We are building LED bars for a cave-mapping drone and need the clear cover; 180 a year.

It closes an aluminium channel 98 long and 15 wide, whose side walls are 1.2 thick. The cover stands on the top edges of these walls and is bedded in soft silicone. The LED board's face lies 2.5 below those edges. At both ends a cap slips 14 mm over channel and cover together. Its socket follows the cover's outside with 0.2 of play, has a wall of 1.1, and will be drawn to suit the shape you choose.

The bar sits at the front of the cage, so the cover can scrape along rock. Air runs from -20 to 50 °C, and the LEDs warm the bar further. The complete bar should stand no more than 12 above the channel's back, which is 5.5 below the edges.

Scraping on rock rules out glass and makes brittle acrylic a poor choice, so the cover is polycarbonate. Its section is constant, so it can be sawn from extruded clear profile, of which a year's covers take about 18 m. This section is not a stock one and needs an extrusion die. A stock profile close to it would save the die, as the caps can be drawn to suit.

The section is an arch, 15 wide at its feet and 4.3 high. A curved back lets rock slide off and is stiffer than a flat strip of the same thickness. The bar then stands 9.8 above the channel's back, and 11.1 at the caps, whose play and wall add 1.3; both are inside the 12 allowed. The wall is 1.2 at the crown and thins to 1.0 at the feet, measured square to the curve. Cut level, each foot is 1.2 wide, so it matches the channel's wall and covers its edge fully. Inside, the crown clears the LED board's face by 5.6.

The cover is cut to 97, 1 mm shorter than the channel. Polycarbonate grows more than aluminium: over 70 K the difference is about 0.3 mm on this length. The gap takes that up, and the caps cover it.

The model, in OpenSCAD:

```openscad
// Lamp lens.

$fn = 96;

LAMP_L = 98;
LAMP_W = 15;
LAMP_WALL = 1.2;
LAMP_RIM = 5.5;
LAMP_CROWN = 4.3;
LENS_L = LAMP_L - 1;

// The crown's arc from rim to rim, moved outward by grow; the channel's back is at y = 0.
function crown_arc(grow = 0) =
    let (
        half = LAMP_W / 2 + grow,
        rise = LAMP_CROWN + grow,
        r = (half * half + rise * rise) / (2 * rise),
        a = asin(half / r),
        steps = $fn / 2
    )
    [for (i = [0 : steps])
        let (t = a * (2 * i / steps - 1))
        [r * sin(t), LAMP_RIM + rise - r + r * cos(t)]];

module lens_section() {
    outer = crown_arc();
    inner = crown_arc(-LAMP_WALL);
    polygon(concat(outer, [for (i = [len(inner) - 1 : -1 : 0]) inner[i]]));
}

rotate([90, 0, 90])
    linear_extrude(height = LENS_L, center = true)
        lens_section();
```
